This hub joins a worm wheel to a robot's flipper shaft through a slip clutch. Datum: axis of the cross pin, z along the shaft.

- Shaft 14.97 mm; spring pin 5 × 22 mm at z 0, carrying 39 N m.
- An encoder ring, 24.04 mm bore, slides on from the low end, past the pin, to z 5 to 13.5.
- Housing: 25 mm opening from z 14 to 18, then a 66 mm chamber; cover at z 52, with a 25.8 mm hole.
- Clutch stack from z 24: lining 1.5 mm (50 × 24.5 mm), wheel web 6 mm (bore 24.04 mm), lining 1.5 mm, pressure plate 3 mm whose hole has flats 20.8 mm apart, three disc springs 8.85 mm high together (bore 25.4 mm).
- Slotted nut KM4, M20 × 1, 6 mm wide, presses the stack with 8.3 kN; it needs 1 mm of take-up.
- Greased; 80 a year.

The stack needs one firm face and one guide. A flange of 50 mm, 4 mm thick, gives the linings their full face at z 24. A 24 mm sleeve guides the wheel and springs, and on the other side fits the encoder ring.

Flats 20.5 mm apart keep the pressure plate turning with the hub, so both linings do work. The sleeve ends 1 mm short of the nut's place, which leaves the take-up as the linings wear. The flats allow for it too: they begin at z 31.8, 1.2 mm under the pressure plate, so the plate can follow the wear through the whole 1 mm. If they began only 0.5 mm under it, the plate would land on their ends after 0.5 mm of wear and the clutch would lose its grip. At z 31.8 they still clear the wheel's web, which ends at z 31.5.

The flange's root is stressed highest: 8.3 kN, spread evenly over the lining, bends its 4 mm to about 250 MPa. The thread's relief is 18.6 mm outside and 15 mm inside: 8.3 kN on 95 mm² is 87 MPa. The pin presses on 3.5 mm of wall each side with 2.1 kN, about 120 MPa. All three call for steel, so I turn it from 42CrMo4, quenched and tempered to yield at 650 MPa or more, in two chuckings. The flats are milled and the pin hole is reamed.

At 24 mm, the sleeve hides a 22 mm pin: each end lies 1 mm below the surface, and the encoder ring passes over it.

CAD program (CadQuery, mm):

```python
"""Clutch hub. Here z 0 is its low end; the cross pin's axis, the brief's datum, lies at z 6."""

import cadquery as cq

SHAFT_D = 15
WORM_Y = 56
WHEEL_W = 15
WHEEL_WEB = 6
CLUTCH_D, SLEEVE_D, SLEEVE_AF, DISC_T, CLUTCH_FLANGE_T, PRESS_PLATE_T = 50, 24, 20.5, 1.5, 4, 3
SPRING_FITTED = 2.95
SPRINGS = 3
LOCKNUT = (20, 32, 6)
NUT_TAKE_UP = 1
NECK_Y = 17
PIN_Y = 23
PIN_D = 5
WHEEL_Y = WORM_Y - WHEEL_W / 2
PRESS_Y = WHEEL_Y + WHEEL_WEB + DISC_T
NUT_Y = PRESS_Y + PRESS_PLATE_T + SPRINGS * SPRING_FITTED
SLEEVE_END, CLUTCH_END, THREAD_RELIEF = NUT_Y - NUT_TAKE_UP, NUT_Y + LOCKNUT[2] + 0.2, (18.6, 2)


def stepped(steps, end, inside=False, edge=0.5):
    """The (r, z) line of a shaft or bore whose diameters (d, z) each begin at their z; ends and shoulders are chamfered."""
    way = 1 if inside else -1
    line = [(steps[0][0] / 2 + way * edge, steps[0][1]), (steps[0][0] / 2, steps[0][1] + edge)]
    for (a, _), (b, z) in zip(steps, steps[1:]):
        c = min(edge, abs(a - b) / 5)
        line += [(a / 2, z - c), (a / 2 + way * c, z), (b / 2, z)] if (b - a) * way > 0 else [(a / 2, z), (b / 2 + way * c, z), (b / 2, z + c)]
    return line + [(steps[-1][0] / 2, end - edge), (steps[-1][0] / 2 + way * edge, end)]


def turned(outside, bore):
    """The half section between an outer line and a bore's line."""
    return cq.Workplane("XZ").polyline(outside + bore[::-1]).close()


CLUTCH_FACE = WHEEL_Y - DISC_T - NECK_Y
CLUTCH_OUT = stepped([(SLEEVE_D, 0), (CLUTCH_D, CLUTCH_FACE - CLUTCH_FLANGE_T), (SLEEVE_D, CLUTCH_FACE), (LOCKNUT[0], SLEEVE_END - NECK_Y)], CLUTCH_END - NECK_Y)
CLUTCH_IN = stepped([(SHAFT_D, 0)], CLUTCH_END - NECK_Y, inside=True)
CLUTCH_FLATS_Z = PRESS_Y - NUT_TAKE_UP - 0.2 - NECK_Y  # the pressure plate sinks by the take-up as the linings wear

relief = (
    cq.Workplane("XY", origin=(0, 0, SLEEVE_END - NECK_Y))
    .circle(SLEEVE_D)
    .circle(THREAD_RELIEF[0] / 2)
    .extrude(THREAD_RELIEF[1])
)
flats = (
    cq.Workplane("XY", origin=(0, 0, CLUTCH_FLATS_Z))
    .rarray(SLEEVE_AF + SLEEVE_D, 1, 2, 1)
    .rect(SLEEVE_D, 2 * SLEEVE_D)
    .extrude(SLEEVE_END - NECK_Y - CLUTCH_FLATS_Z)
)
pin_hole = (
    cq.Workplane("YZ", origin=(0, 0, PIN_Y - NECK_Y))
    .circle(PIN_D / 2)
    .extrude(SLEEVE_D, both=True)
)

clutch = (
    turned(CLUTCH_OUT, CLUTCH_IN)
    .revolve(360, (0, 0, 0), (0, 1, 0))
    .cut(relief)
    .cut(flats)
    .cut(pin_hole)
)

result = clutch
```
